Job: hold the fixed end of a wire spring that presses a ratchet's click into its teeth.

The stud stands on a brass plate 2 mm thick, in a reamed 2 mm hole. From the click's pivot the hole lies 3.3 mm to the left and 5.4 mm to the back. The underside of the plate must stay flush. Another spring, of 0.8 mm wire, crosses right over the stud, with its underside 1.55 mm above the plate; the stud must not touch it.

The spring is steel wire of 0.4 mm. It leaves the stud level and straight toward the front, with its middle 0.45 mm above the plate, and bears on the click's back about 10 mm further forward. When a tooth passes, it presses there with up to 1 N, so the stud also feels a twist of about 10 N mm. It must not turn, or the click loses its pressure.

The movement is wound several times a day, indoors. 300 studs a year.

A turned brass pin with a cross hole is enough here. Brass drills cleanly at 0.45 mm and takes the solder that fixes the wire.

The foot is 2.02 mm in diameter for a press fit in the 2 mm hole, and 1.9 mm long, so it stays 0.1 mm inside the plate. The press fit resists the 10 N mm twist. Above the plate the stud widens to 2.4 mm. That shoulder stops it at the right depth, which matters because it sets the height of the wire.

The cross hole lies 0.45 mm up and leaves 0.225 mm of brass under it. The stud ends at 1.4 mm, which puts 0.725 mm above the hole and stays 0.15 mm below the spring that crosses over it. Its 2.4 mm width also gives the wire that length to be soldered in.

The cross hole is 0.45 mm wide. At 0.4 mm, just like the wire, it would leave the wire no play to go in and the solder no gap to run into.

The part in CadQuery (millimetres):

```python
"""Click spring stud. z = 0 is the plate's upper face. The cross hole is drawn along x; the stud is pressed in with this hole running from front to back."""

import cadquery as cq

PRESS = 0.02
SEAM = 0.05  # a soldered wire's hole is so much wider than the wire
PLAY = 0.1
END_PLAY = 0.05
SEAT, STUD_D = 2, 2.4  # the plate's reamed hole, and the stud's width above the plate
PLATE_T = 2
TOP_Z = 24
TOP = TOP_Z + PLATE_T
RATCHET_Z = TOP + END_PLAY
RATCHET_T = 0.8

WIRE = 0.4
CLICK_STUD_H, CLICK_STUD_HOLES = 1.4, [(WIRE + SEAM, RATCHET_Z + RATCHET_T / 2 - TOP)]
height = CLICK_STUD_H
holes = CLICK_STUD_HOLES

shank = cq.Workplane("XY").circle((SEAT + PRESS) / 2).extrude(-(PLATE_T - PLAY)).faces("<Z").chamfer(0.2)
part = cq.Workplane("XY").circle(STUD_D / 2).extrude(height).faces(">Z").chamfer(0.2).union(shank)
for d, z in holes:
    part = part.cut(cq.Workplane("YZ", origin=(0, 0, z)).circle(d / 2).extrude(2, both=True))

result = part
```
